An eight-sided satellite has three decks behind flat solar panels, with an open slot between panels at each corner. We need a part that ties the decks' corners together and covers the slot.

Heights count from the panels' lower edge, radii from the craft's axis, along the corner's direction.
- Each deck has a notch, 50 mm wide, whose floor, at radius 519 mm, is flat over 32 mm between inner corners of 9 mm radius. An M5 thread is in its middle, at heights 82.5, 344.5 and 562.5 mm.
- The panels' inner faces are planes 500 mm from the axis, turned 22.5 degrees to either side of the corner. The slot between the panels is 9.4 mm wide at these faces and 16.8 mm at the outer ones.
- Cover the slot from height 0 to above the top deck, at 575 mm. A window begins at 640 mm.
- Sixteen are needed a year.

A straight flat bar does all of this, so I saw it from 6061 and drill it in a jig; no profile has to be milled.

The section has to fit the wedge between the two panels. At 30 × 15, its outer corners are at radius 534 and 15 to the side, which puts them 534 × cos 22.5° + 15 × sin 22.5° = 499.1 from the axis, measured square to a panel. That leaves 0.9 mm. A bar 16 thick would touch. The 30 width covers the slot. On each side it leaves 10 to the notch's wall, but only 1 to where the corner's radius begins. The screws' play of 0.25 each way stays within that, so the post is placed by its screws alone.

It is 625 long: it starts level with the panels, passes the top deck by 50 and stops 15 below the window. Three 5.5 holes match the deck threads.

The model, in build123d:

```python
"""Corner post: x = 0 is its seat on the decks, at radius 519; z is the height from the panels' lower edge."""

from functools import cache
from build123d import *

CLEAR = {3: 3.4, 4: 4.5, 5: 5.5, 6: 6.6}
DECK_T = 25
AFT_Z, MID_Z, TOP_Z = 70, 332, 550
POST_W = 30
POST_T = 15
POST_H = 625
DOWN = (Align.CENTER, Align.CENTER, Align.MAX)


def facing(point, way):
    """A place on a face that looks along way."""
    return Location(Plane(point, z_dir=way))


def drill(places, d, depth):
    with Locations(*places):
        Cylinder(d / 2, depth, align=DOWN, mode=Mode.SUBTRACT)


@cache
def make_corner_post():
    with BuildPart() as post:
        Box(POST_T, POST_W, POST_H, align=(Align.MIN, Align.CENTER, Align.MIN))
        drill([facing((POST_T, 0, z + DECK_T / 2), (1, 0, 0)) for z in (AFT_Z, MID_Z, TOP_Z)], CLEAR[5], POST_T)
    return post.part


result = make_corner_post()
```
